- Pivot pin for the arm ends of a scissor lift; one pin must suit two joints. Datum: the outer face of the first plate.
- Both joints have 40 mm bores and greased bronze bushes.
- Joint A: plates at 0 to 12.7 and 88.2 to 100.9 mm; grease space between the bushes at 39.5 to 61.5.
- Joint B: plates at 0 to 12.7 and 76.2 to 88.9 mm; grease space at 39.5 to 49.5. Here the pin's end also runs under a safety lip that starts at 93 mm, and must stay short of a wall at 106.7.
- A 6.35 mm keeper plate lies on the datum face, its edge 14 mm from the axis.
- Grease nipple: M12 × 1.5.
- Worst load: 67 kN, standing still.
- 320 a year.

Joint B sets the length. At 102 mm the pin reaches 9 mm under the lip, stays 4.7 mm off the wall, and still passes both plates of joint A.

The load bends the pin between plate and bush: 33.5 kN × 20 mm gives about 107 MPa on the plain 39.95 mm section, and about 120 across the grease outlet. Wear matters more than strength, so the pin is 42CrMo4, turned, induction-hardened and ground.

- A slot 6.5 mm wide, on the datum face, takes the keeper, which stops turning and walking. The pin stands 16 mm out of that face, so 9.5 mm of metal remain beyond the slot, and the nipple screws into the end.
- An axial hole leads grease to one 4 mm outlet at 46 mm. That place lies in the grease space of both joints.
- The far end tapers by 1 mm over 3, to find the second plate.

The part in OpenSCAD (millimetres):

```openscad
/* End pin. */

$fn = 96;
eps = 0.01;

END_PIN = 40;
PIN_PLAY = 0.05;
PIN_STUB = 16;
SLOT_DEPTH = 6;
SLOT_W = 6.5;
NIPPLE = 12;
NIPPLE_PITCH = 1.5;
NIPPLE_DEPTH = 12;
OUTLET_D = 4;

length = 102;  // under the keeper
outlets = [46];  // places of the grease outlets

// A hole drilled down from the origin, with its 118 degree point.
module blind_hole(d, depth) {
    rotate_extrude()
        polygon([[0, -depth - 0.3 * d], [d / 2, -depth], [d / 2, eps], [0, eps]]);
}

module pin_blank() {
    r = (END_PIN - PIN_PLAY) / 2;
    rotate_extrude()
        polygon([
            [0, -length], [r - 1, -length], [r, 3 - length],
            [r, PIN_STUB - 1], [r - 1, PIN_STUB], [0, PIN_STUB]
        ]);
}

difference() {
    pin_blank();

    // keeper slot
    translate([END_PIN / 2 - SLOT_DEPTH - 0.2, -END_PIN, 0])
        cube([END_PIN, 2 * END_PIN, SLOT_W]);

    // grease bore and the nipple's thread
    translate([0, 0, PIN_STUB])
        blind_hole(NIPPLE - NIPPLE_PITCH, PIN_STUB + max(outlets) + OUTLET_D - 1);
    translate([0, 0, PIN_STUB - NIPPLE_DEPTH])
        cylinder(d = NIPPLE, h = NIPPLE_DEPTH + eps);

    for (outlet = outlets)
        translate([0, 0, -outlet])
            rotate([0, 90, 0])
                cylinder(d = OUTLET_D, h = END_PIN);
}
```
